The first long link of a robot thumb swings in a forked block and carries the thumb's knuckle. Datum: centre of the swing axis; x toward the thumb tip, z along the axis (mm).

- Fork: cheeks 12.6 apart, shoulders at z ±6.1, a 4 mm steel sleeve and two bearings of 4 × 8 × 3. A tongue of the fork, 4.2 wide, comes within 4.6 of the axis from behind. Swing −35° to 55°.
- Knuckle: the next link's end, radius 5, rolls on yours, centred at x 34. A 0.8 thick link joins 2.5 mm pins at both centres. The knuckle bends −20° to 115°, and the 0.8 link turns through half of that.
- Six 0.5 mm tendons arrive from the fork: z ±4.3 swing this link and end on it; ±0.5 and ±1.1 pass the sleeve and go on to the two outer joints.
- Aramid ligaments, 0.7 thick, return from the knuckle at z ±4.3 and end here.
- A soft pad covers x 11.5 to 31. Two studs inside it, 4 across, sit in the link's sides at x 16.

Tendons pull up to 167 N; 5 N acts at the tip, 96 from the axis. Yearly: 40.

The swing needs 5 × 0.096 = 0.48 N m. Its tendons lie in grooves round the link's near end at a radius of 5.65 mm, where 167 N gives 0.94 N m. About a third may be lost to friction on the way, so the lever is made as large as the 12 mm round end allows.

The two bearings sit flush in the link's sides. Between them a slot 4.6 mm wide takes the fork's tongue, with room ahead of it for the four passing tendons. These cross over a steel pin at x 7.6, which keeps each one on its side of the sleeve throughout the swing. From there straight bores lead to the knuckle.

The ligaments lie in grooves along the edges and are tied across the link at x 20, under the pad.

Resin printing makes the bores and slots in one piece, upright so that they drain. Bearing seats are milled and pin holes reamed afterwards.

The part in build123d (millimetres):

```python
"""Thumb link. Swings in the block on two bearings, and carries the first roller of the thumb's knuckle."""

import math
from build123d import *

DRUM_R = 2.75
SPOOL_BEARING = (3, 7, 2)
LINK_W, LINK_T, GAP = 12, 10, 0.3
KNUCKLE_R, ROLLER_R, RUN_OUT = 6, 5, 9  # rollers, and the radius at which their slots are clear of them
LIGAMENT_Z, GROOVE_W, GROOVE_DEPTH = 4.3, 1.4, 1.1
SLOT_W, SLIT_W, SWING = 1.2, 0.8, (-10, 65)  # a roller's middle slot, the slit on each side for cords that pass, and the joint link's swing
PIN_D = 2.5
PIN_L = 8
GUIDE_L = 6
END_PLAY = 0.1
JOINT_EYE = 4.3
JOINT_WAIST = 2
LEVER = {KNUCKLE_R: 5.15, ROLLER_R: 4.35}  # of an extensor in its groove. The flexor's is the same on average, so that the pair keeps its length within 0.25
GUIDE_AT, PASS_AT = {KNUCKLE_R: (-4.2, 3.6), ROLLER_R: (-4.2, 2.8)}, (-5.2, -0.4)  # steel pins behind a roller: for its flexor, and for tendons that pass
KEEL_R = 1.75
BACK_FLOOR = 3.4
BACK_ROOF = 1.2
HUB_R = 2.7
LIP_R = 4
SPREAD_DRUM = 6
THUMB_TIE = 20
THUMB_L = 34
STUD_D = 4
STUD_H = 0.7
PAD_STUD = 16
JOINT_DRUM = 5.4
THUMB_KNOT = (9.8, 2.2)
BRIDGE_X = 20.2
BRIDGE_PITCH = 1.5
TONGUE_W = 4.2
CROSS_X = 7.6
CROSS_ROOM = (10, 5.4, 3.4)
BRIDGE_EYES = ((("spread", -1), -1, LIGAMENT_Z, 3.2), (("knuckle", 1), 1, -0.5, 4.4), (("end joint", 1), -1, 1.1, 4.4),
               (("end joint", -1), 1, -1.1, 4.4), (("knuckle", -1), -1, 0.5, 4.4), (("spread", 1), 1, -LIGAMENT_Z, 3.2))
LARGE = (4, 8, 3)  # the thumb's ball bearings, MR84: bore, outside, width
SPREAD_BEARING = (4, 10, 3)  # the fingers', MR104: rated 270 N at rest, and asked 210 N by 0.5 kg on a straight finger
CORD_D = 0.5
BORE_D = 1.1
EYE_D = 0.8
KNOT_D = 2.2
LEAD_IN = 0.3
CORD_R, JOINT_ARM, SPREAD_ARM, HUB_ARM, SLEEVE_ARM, PIN_ARM, KEEL_ARM, LIP_ARM = (r + CORD_D / 2 for r in (DRUM_R, JOINT_DRUM, SPREAD_DRUM, HUB_R, LARGE[0] / 2, PIN_D / 2, KEEL_R, LIP_R))
TRACK, MID_SWING = (SLOT_W + SLIT_W) / 2, sum(SWING) / 2
PIN_HOLE = PIN_D + 0.03
SPINDLE_SEAT, HOLDER_SEAT, LARGE_SEAT, SPREAD_SEAT = (d + 0.02 for d in (*SPOOL_BEARING[:2], LARGE[1], SPREAD_BEARING[1]))  # with play for adhesive: a press fit would craze the resin
LOW = (Align.CENTER, Align.CENTER, Align.MIN)
HIGH = (Align.CENTER, Align.CENTER, Align.MAX)
SIDES = (1, -1)


def polar(r, angle):
    return r * math.cos(math.radians(angle)), r * math.sin(math.radians(angle))


def rod(start, end, d):
    way = Vector(end) - Vector(start)
    return Solid.make_cylinder(d / 2, way.length, Plane(origin=start, z_dir=way))


def block(x, y, z):
    """A box between three pairs of bounds."""
    return Solid.make_box(x[1] - x[0], y[1] - y[0], z[1] - z[0], Plane((x[0], y[0], z[0])))


def meets(point, r, turn):
    """The angle at which a cord from this point meets a drum at the origin, to go round it anticlockwise (1) or clockwise (-1)."""
    return math.degrees(math.atan2(point[1], point[0]) + turn * math.acos(r / math.hypot(*point)))


def tangent(first, second):
    """The ends of a cord's straight run between two round guides. A guide is x, y, z and the cord's radius on it: negative if the cord goes clockwise, 0 at a knot."""
    dx, dy, _, dr = (b - a for a, b in zip(first, second))
    heading = math.degrees(math.atan2(dy, dx) - math.asin(dr / math.hypot(dx, dy)))
    return [Vector(x, y, z) + Vector(polar(r, heading - 90)) for x, y, z, r in (first, second)]


def bridge_eye(kind, side):
    """A tendon's eye in the forked block, in the block's own frame: its y is this link's z. The side that comes first belongs to the sleeve on which the block itself turns, and isn't used here."""
    return next((passes, (BRIDGE_X + k * BRIDGE_PITCH, y, z)) for k, (tendon, passes, y, z) in enumerate(BRIDGE_EYES) if tendon == (kind, side))


def own_guide(r, side, x=0):
    """What a joint's own tendon meets in its first roller, at x: the flexor (1) goes under a pin, the extensor (-1) round the roller's back."""
    return (x + GUIDE_AT[r][0], GUIDE_AT[r][1], 0, PIN_ARM) if side > 0 else (x, 0, 0, LEVER[r])


def pass_guides(side, x=0):
    """The next joint's tendons go under a pin, over the first roller's pin and under the second's, so that this joint doesn't pull them."""
    z = side * TRACK
    return (x + PASS_AT[0], PASS_AT[1], z, PIN_ARM), (x, 0, z, -PIN_ARM), (0, 0, z, PIN_ARM)


def cross_guide(kind, side):
    """The pin that holds a thumb tendon on its side of the spread sleeve."""
    return CROSS_X, 0, bridge_eye(kind, side)[1][1], side * PIN_ARM


def far_guide(kind, side, r, x):
    """What a tendon meets at the knuckle."""
    return own_guide(r, side, x) if kind == "knuckle" else pass_guides(side, x)[0]


def bore(first, second, d=BORE_D):
    """The ends of a run's bore, which lies flush with a printed guide, so that the cord meets no step."""
    return tangent(*[(x, y, z, r + math.copysign((d - CORD_D) / 2 - 0.03, r) * (abs(r) > PIN_ARM)) for x, y, z, r in (first, second)])


def grooved(outline, floor):
    """A link's body, with a groove for the ligaments along each edge."""
    with BuildPart() as body:
        extrude(outline, LINK_W / 2, both=True)
        with Locations((0, 0, LIGAMENT_Z), (0, 0, -LIGAMENT_Z)):
            Box(200, 50, GROOVE_W, mode=Mode.SUBTRACT)
        extrude(floor, LINK_W / 2, both=True)
    return body.part


def bar_outline(length, r0, r1, inset=0):
    with BuildSketch() as outline:
        Rectangle(length, LINK_T - 2 * inset, align=(Align.MIN, Align.CENTER))
        Circle(r0 - inset)
        with Locations((length, 0)):
            Circle(r1 - inset)
    return outline.sketch


def fork(r, reach, passed=False):
    """What is cut from a roller that faces +x: the extensor's groove, which begins so far behind it, the joint link's slot, and the slits for tendons that pass."""
    with BuildPart() as cut:
        with BuildSketch():
            Polygon((0, 0), (0, -BACK_FLOOR), (-reach, -BACK_FLOOR), (-reach, -RUN_OUT), (RUN_OUT, -RUN_OUT), (RUN_OUT, 0), align=None)
            Circle(LEVER[r] - CORD_D / 2, mode=Mode.SUBTRACT)
            Circle(JOINT_EYE / 2 + GAP)
            Polygon((0, 0), *[polar(RUN_OUT, a) for a in SWING], align=None)
            for angle in SWING:
                Rectangle(RUN_OUT, JOINT_WAIST + 2 * GAP, rotation=angle, align=(Align.MIN, Align.CENTER))
        extrude(amount=SLOT_W / 2, both=True)
        if passed:
            with BuildSketch():
                Polygon((0, 0), polar(RUN_OUT, SWING[0] - 8), polar(RUN_OUT, SWING[1]), align=None)
            extrude(amount=SLOT_W / 2 + SLIT_W, both=True)
    return cut.part


def pin_slit(side, *onward):
    """Room for the passing tendons on one side of a roller's pin, and on to their bores."""
    room = PIN_D / 2 + EYE_D
    with BuildPart() as slit:
        with BuildSketch():
            Polygon((0, 0), polar(RUN_OUT, MID_SWING + 35 * side), polar(room, MID_SWING + 100 * side), *onward, align=None)
        extrude(amount=SLOT_W / 2 + SLIT_W, both=True)
    return slit.part


def pin_hole(x):
    """A joint's pin stops on a web, through which a drift pushes it out again."""
    with BuildPart() as hole:
        for side in SIDES:
            with Locations(Pos(x, 0, 0) * Rot(90 - 90 * side, 0, 0) * Pos(0, 0, LINK_W / 2)):
                Cone(PIN_HOLE / 2, PIN_HOLE / 2 + LEAD_IN, LEAD_IN, align=HIGH)
        for z0, z1, d in ((-LINK_W / 2, PIN_L / 2, PIN_HOLE), (0, LINK_W / 2, BORE_D), (LINK_W / 2 - 0.6, LINK_W / 2, PIN_HOLE)):
            add(rod((x, 0, z0), (x, 0, z1), d))
        with Locations((x, 0, PIN_L / 2)):  # the drill's point
            Cone(PIN_D / 2, BORE_D / 2, 0.4, align=LOW)
    return hole.part


def guide_hole(x, y, side=1):
    """A guide pin goes in from this side, to the floor of its hole."""
    with BuildPart() as hole, Locations(Pos(x, y, side * LINK_W / 2) * Rot(90 - 90 * side, 0, 0)):
        Cylinder(PIN_HOLE / 2, (LINK_W + GUIDE_L) / 2, align=HIGH)
        Cone(PIN_HOLE / 2, PIN_HOLE / 2 + END_PLAY, END_PLAY, align=HIGH)
    return hole.part


def first_roller(x, r, extensor, passed=False):
    """What is cut from the roller at a link's far end. The extensor comes along this run; the flexor leaves its pin through a window."""
    (start, end), (u, v), room = extensor, GUIDE_AT[r], PIN_D / 2 + EYE_D
    opens = start.X + (end.X - start.X) * (BACK_ROOF - r - start.Y) / (end.Y - start.Y)
    cuts = [fork(r, x - opens, passed), block((u, RUN_OUT), (v - room - END_PLAY, RUN_OUT), (-SLOT_W / 2, SLOT_W / 2)), guide_hole(u, v)]
    if passed:
        behind, floor = PASS_AT[0] - 0.5, PASS_AT[1] - room - END_PLAY
        cuts += [pin_slit(1, (u, v - room), (behind, PASS_AT[1]), (behind, floor), (u, floor)), guide_hole(*PASS_AT)]
    return [Pos(x, 0, 0) * cut for cut in cuts] + [pin_hole(x)]


def cross_grooves(x):
    """They join a link's two ligament grooves on each face."""
    return [block((x - 0.5, x + 0.5), sorted((s * (LINK_T / 2 - GROOVE_DEPTH), s * LINK_T)), (-LIGAMENT_Z, LIGAMENT_Z)) for s in SIDES]


def studs(x, silicone=False):
    """Two pockets in a link's sides, or the studs that are pressed into them."""
    return [rod((x, 0, side * (LINK_W / 2 - STUD_H)), (x, 0, side * LINK_W), STUD_D + 0.06 * silicone) for side in SIDES]


runs = [bore(cross_guide(kind, side), far_guide(kind, side, ROLLER_R, THUMB_L)) for kind in ("knuckle", "end joint") for side in SIDES]
cuts = [*first_roller(THUMB_L, ROLLER_R, runs[1], passed=True), guide_hole(CROSS_X, 0, -1), *[rod(*run, BORE_D) for run in runs], *studs(PAD_STUD), *cross_grooves(THUMB_TIE)]
with BuildPart() as link:
    add(grooved(bar_outline(THUMB_L, KNUCKLE_R, ROLLER_R), bar_outline(THUMB_L, JOINT_DRUM + GROOVE_DEPTH, ROLLER_R, GROOVE_DEPTH)))
    with Locations((SLEEVE_ARM, 0, 0)):  # slot for the block's tongue, and room for the tendons to cross
        Box(2 * RUN_OUT, 2 * RUN_OUT, TONGUE_W + 0.4, align=(Align.MAX, Align.CENTER, Align.CENTER), mode=Mode.SUBTRACT)
    Box(*CROSS_ROOM, align=(Align.MIN, Align.CENTER, Align.CENTER), mode=Mode.SUBTRACT)
    for side in SIDES:
        with Locations(Pos(0, 0, side * LINK_W / 2) * Rot(90 - 90 * side, 0, 0)):
            CounterBoreHole(3, LARGE_SEAT / 2, LARGE[2], LINK_W / 2)
            Cone(LARGE_SEAT / 2, LARGE_SEAT / 2 + LEAD_IN, LEAD_IN, align=HIGH, mode=Mode.SUBTRACT)
        x, y, z = THUMB_KNOT[0], -side * THUMB_KNOT[1], side * LIGAMENT_Z
        add(block((x - 4, x + 2), sorted((0, -side * LINK_T / 2)), (z - GROOVE_W / 2, z + GROOVE_W / 2)))  # roofs the spread tendon's eye
        add(rod((x, y, side * LINK_W), (x, y, side * 3.2), KNOT_D), mode=Mode.SUBTRACT)
        add(rod((*polar(JOINT_ARM, meets((x, y), JOINT_ARM, -side)), z), (x, y, z), EYE_D), mode=Mode.SUBTRACT)
    for cut in cuts:
        add(cut, mode=Mode.SUBTRACT)

result = link.part
```
